A brush deck under a cleaning robot hangs on two parallel links, one above the other. This part holds the front pins of both links on one side; there are two per robot, 2,000 a year. Datum: z from the floor, y along the robot, negative ahead. The pins are 10 mm, across the robot, at y = −248, z = 146 and z = 192. They stick out of the part on one side only, and each link pulls 3.5 mm from its face. Around it are three steel plates of the chassis: an upright wall whose rear face is at y = −294.5, a lower plate with its top at z = 105, and an upper plate with its underside at z = 226. Behind, stay ahead of y = −200, where the deck moves. Each pin pulls up to 800 N fore and aft, in opposite senses. Expect water from below.

Three steel plates surround the pins, so the simplest part is a flat one that fills the space between them and is welded along its top and bottom edges. I cut it by laser from 5 mm S235, which welds to the chassis and is coated with it. It is 64.5 mm long and 121 high. The two holes are 10.2 mm, a running fit for 10 mm pins with some room for coating. The free rear edge stands 18 mm behind the pin centres, which leaves 13 mm of steel beside each hole and 30 mm to the deck's space. The mean bearing pressure is 800 / (10 × 5) = 16 MPa. The thickness is there for the overhung pins: 800 N, 6 mm from the middle of the plate, makes 4.8 N m, which adds 6 × 4,800 / (10 × 5²) = 115 MPa at the edges of the hole. The 131 MPa there is not low, but stays under the 235 MPa at which S235 yields. The pressure from this moment falls with the square of the thickness, and a 5 mm hole guides the pin better than thin sheet would.

The model, in FreeCAD:

```python
"""Lift cheek."""

import FreeCAD as App
import Part
from FreeCAD import Vector

SLOT_Y = -296
X = Vector(1, 0, 0)
PIN_HOLE = 10.2
CHEEK_T = 5

FLOOR_Z = 226
NOSE_Z = 100
NOSE_T = 5
LIFT_UP = 30
LINK_Y = -248
LINK_GAP = 46
DECK_PIN_Z = 131
LINK_Z = DECK_PIN_Z + LIFT_UP / 2

cheek = Part.makeBox(CHEEK_T, LINK_Y + 18 - (SLOT_Y + 1.5), FLOOR_Z - (NOSE_Z + NOSE_T),
                     Vector(-CHEEK_T / 2, SLOT_Y + 1.5, NOSE_Z + NOSE_T))
cheek = cheek.makeFillet(1, [e for e in cheek.Edges if abs(e.Length - CHEEK_T) < 1e-6])
holes = [Part.makeCylinder(PIN_HOLE / 2, CHEEK_T + 2, Vector(-CHEEK_T / 2 - 1, LINK_Y, LINK_Z + k * LINK_GAP), X)
         for k in (0, 1)]
cheek = cheek.cut(holes)

result = cheek
Part.show(result)
```
